A lift tool turns by hand under its carrier on this upright member, which hangs from a 12 mm thick flange with a 42 mm bore and carries 1.1 kN downward and 230 N m of bending. Measured down from the flange's underside, a 6009 bearing (45 mm bore) lies at 36 to 52 mm and a 6008 (40 mm bore) at 319.4 to 334.4 mm; both inner rings are tight, and the lower one is clamped from below by a KM8 locknut with its MB8 tab washer. An 18 mm conduit with air and cable runs down the middle from an M25x1.5 connector at the top; the hall is dry, and 10 are needed a year.

The lines must pass through the centre, so I start from heavy S355 tube with a 22.2 mm bore and turn it. Both journals and the locknut's thread are cut in one holding, which keeps the bearings in line.

The diameters step down toward the bottom. The upper bearing goes on from below, over the M40 thread, the 40 mm journal and a 44.6 mm collar, and stops against the 50.8 mm shoulder. The collar is what the locknut clamps the lower inner ring against. A milled keyway takes the washer's tab.

Between the bearings the shaft is waisted to 37 mm. At the waist's upper end about 210 N m remains, and the section modulus is 4,325 mm³, so the stress is 49 MPa. The top is turned to 41.7 mm to enter the flange and ends 2 mm below its upper face, which leaves room for the weld. Blackening follows welding.

CAD program (CadQuery, mm):

```python
"""Spindle, upright as it hangs: z = 0 is its lower end, and the flange's underside lies at z = 346.1."""

import math
import cadquery as cq

IN = 25.4
THIN_PLATE, THICK_PLATE = 6.35, 9.53
TIRE_W = 8 * IN
REST_L = 52
ROTOR_GAP, OVER_ROTOR, UNDER_ROTOR = 1.5 * IN, 0.5 * IN, 0.25 * IN  # heights in the tool below; the last is also the gap between the bearings' housing and the flange
PLATE_Z = ROTOR_GAP / 2 + THIN_PLATE
RING_Z = {1: PLATE_Z + OVER_ROTOR, -1: PLATE_Z + UNDER_ROTOR}
MID_Z = TIRE_W + REST_L + PLATE_Z
RING_TOP = MID_Z + RING_Z[1] + THICK_PLATE
HOUSING_Z = RING_TOP + 242
HOUSING_L = 344
LOWER_BEARING, UPPER_BEARING = (40, 68, 15, 49), (45, 75, 16, 54)  # 6008 and 6009: bore, outside, width, inner ring
JOURNAL_PRESS = 0.015
END_FLOAT = 0.3
LOWER_SEAT, UPPER_SEAT = 31, 46
SPINDLE_D, SPINDLE_BORE, SPINDLE_WAIST_D, SPINDLE_COLLAR = 2 * IN, 0.875 * IN, 37, (44.6, 6)
SPINDLE_THREAD_L, SPINDLE_RELIEF, KEYWAY = 11, (37.6, 3), (6.35, 17.2, 14)  # the keyway's width, floor and length
LOCKNUT, TAB_WASHER = (40, 1.5, 58, 9), (62, 1.25, 6, 13)  # KM8; MB8: outside, thickness, tab width, tabs
FLANGE_T = 12
FLANGE_SEAT_D = 42
SPINDLE_SINK = 2
CONNECTOR_THREAD = (25, 1.5, 10)
HOUSING_TOP = HOUSING_Z + HOUSING_L
BEARING_Z = (HOUSING_Z + LOWER_SEAT - LOWER_BEARING[2], HOUSING_TOP - UPPER_SEAT + END_FLOAT)
LOCKNUT_Z = BEARING_Z[0] - TAB_WASHER[1] - LOCKNUT[3]
SPINDLE_Z = LOCKNUT_Z - LOCKNUT[1]
FLANGE_Z = HOUSING_TOP + UNDER_ROTOR
SPINDLE_L = FLANGE_Z + FLANGE_T - SPINDLE_SINK - SPINDLE_Z


def blind_hole(diameter, depth, thread=0, thread_depth=0):
    """A drilled hole with its point, along -z, tapped if a thread is given."""
    point = diameter / 2 / math.tan(math.radians(59))
    mouth = [(thread / 2, 0), (thread / 2, -thread_depth), (diameter / 2, -thread_depth)] if thread else [(diameter / 2, 0)]
    return half_section((0, 0), (0, -depth - point), (diameter / 2, -depth), *mouth[::-1]).revolve(360, (0, 0, 0), (0, 1, 0))


def half_section(*points):
    """The sketch of a turned piece from (radius, height) corners."""
    return cq.Workplane("XZ").polyline(points).close()


LOWER_SHOULDER, UPPER_SHOULDER = (z + bearing[2] - SPINDLE_Z for z, bearing in zip(BEARING_Z, (LOWER_BEARING, UPPER_BEARING)))
LOWER_R, UPPER_R = ((bearing[0] + JOURNAL_PRESS) / 2 for bearing in (LOWER_BEARING, UPPER_BEARING))
THREAD_R, RELIEF_R, RELIEF_Z = LOCKNUT[0] / 2, SPINDLE_RELIEF[0] / 2, SPINDLE_THREAD_L + SPINDLE_RELIEF[1]
COLLAR_R, COLLAR_Z, WAIST_R, UPPER_Z = SPINDLE_COLLAR[0] / 2, LOWER_SHOULDER + SPINDLE_COLLAR[1], SPINDLE_WAIST_D / 2, UPPER_SHOULDER - UPPER_BEARING[2] - 2
FLANGE_SEAT_R, FLANGE_SHOULDER = FLANGE_SEAT_D / 2 - 0.15, FLANGE_Z - SPINDLE_Z
SPINDLE_WAIST = [(COLLAR_R, COLLAR_Z), (WAIST_R, COLLAR_Z + 10), (WAIST_R, UPPER_Z - 14), (COLLAR_R, UPPER_Z - 4)]
SPINDLE_OUTSIDE = [(THREAD_R - 1.2, 0), (THREAD_R, 1.2), (THREAD_R, SPINDLE_THREAD_L), (RELIEF_R, SPINDLE_THREAD_L), (RELIEF_R, RELIEF_Z), (LOWER_R, RELIEF_Z),
                   (LOWER_R, LOWER_SHOULDER), (COLLAR_R, LOWER_SHOULDER), *SPINDLE_WAIST, (COLLAR_R, UPPER_Z - 1), (UPPER_R, UPPER_Z), (UPPER_R, UPPER_SHOULDER),
                   (SPINDLE_D / 2, UPPER_SHOULDER), (SPINDLE_D / 2, FLANGE_SHOULDER), (FLANGE_SEAT_R, FLANGE_SHOULDER), (FLANGE_SEAT_R, SPINDLE_L - 2), (FLANGE_SEAT_R - 2, SPINDLE_L)]

thread, pitch, depth = CONNECTOR_THREAD
width, floor, length = KEYWAY
spindle = half_section(*SPINDLE_OUTSIDE, (SPINDLE_BORE / 2, SPINDLE_L), (SPINDLE_BORE / 2, 0)).revolve(360, (0, 0, 0), (0, 1, 0))
keyway = cq.Workplane("YZ").workplane(offset=floor).slot2D(2 * length, width, 90).extrude(THREAD_R)
connector_hole = blind_hole(thread - pitch, depth + 8, thread, depth + 3).translate((0, 0, SPINDLE_L))

result = spindle.cut(keyway).cut(connector_hole)
```
